At the rear of a hand-held air tool, exhaust passes outward through a felt ring, and this part has to hold the felt down while letting the air escape to the rear. Taking the floor under the felt as datum, the felt is 2 mm thick, 28 mm outside and 15.5 mm inside; a round neck of 16 mm passes through the middle, the face of a 24 mm hexagon stands 7 mm above the floor and keeps the part in, and the surrounding rim has a bore of 28.3 mm. The air is oily and close to atmospheric pressure, there is no other load, and 6,000 are needed a year.

The only load is the felt's own spring, so I mould this in PA6-GF30, which stands the oil. Everything lies along one direction of pull, and the mould needs no slides.

A 2.8 mm disc of 28 mm diameter sits under the hexagon, with a 16.2 mm hole for the neck. From it a hub and six ribs, all 1.6 mm thick, reach 2.5 mm down. The total of 5.3 mm leaves 1.7 mm for the 2 mm felt, so the felt is squeezed by 0.3 mm and cannot lift in the air stream.

Between the ribs the disc stays 2.5 mm clear of the felt, so air can leave over most of the felt's area and spread to the vents. These are six notches, 6 mm wide and 3.5 mm deep, cut in from the rim midway between the ribs.

The model, in FreeCAD:

```python
"""Exhaust cap. z = 0 is the disc's underside, 4.2 mm above the floor under the felt; +z points to the hexagon."""

import FreeCAD as App
import Part
from FreeCAD import Vector

RECESS_L = 2.5
CAP_D = 28
CAP_T = 2.8
VENTS = 6
CAP_RIB = 1.6
SHOULDER_D = 16

ORIGIN = Vector(0, 0, 0)
Z = Vector(0, 0, 1)

vent = Part.makeBox(7, 6, CAP_T, Vector(CAP_D / 2 - 3.5, -3, 0))
vent = vent.makeFillet(1.5, [e for e in vent.Edges if e.BoundBox.ZLength > CAP_T / 2])
vents = [vent.rotated(ORIGIN, Z, i * 360 / VENTS) for i in range(VENTS)]
cap = (
    Part.makeCylinder(CAP_D / 2, CAP_T)
    .cut(Part.makeCylinder(SHOULDER_D / 2 + 0.1, CAP_T))
    .cut(vents)
)

# hub and ribs press the felt, and keep it off the vents
bottom = Vector(0, 0, -RECESS_L)
rib = Part.makeBox(
    (CAP_D - SHOULDER_D) / 2 - 0.5,
    CAP_RIB,
    RECESS_L,
    Vector(SHOULDER_D / 2, -CAP_RIB / 2, -RECESS_L),
)
ribs = [rib.rotated(ORIGIN, Z, i * 360 / VENTS) for i in range(VENTS)]
bore = Part.makeCylinder(SHOULDER_D / 2 + 0.1, RECESS_L, bottom)
hub = (
    Part.makeCylinder(SHOULDER_D / 2 + 0.1 + CAP_RIB, RECESS_L, bottom)
    .multiFuse(ribs)
    .cut(bore)
    .removeSplitter()
)
# turn the ribs to sit midway between the vents
hub = hub.rotated(ORIGIN, Z, 180 / VENTS)

result = cap.fuse(hub)
Part.show(result)
```
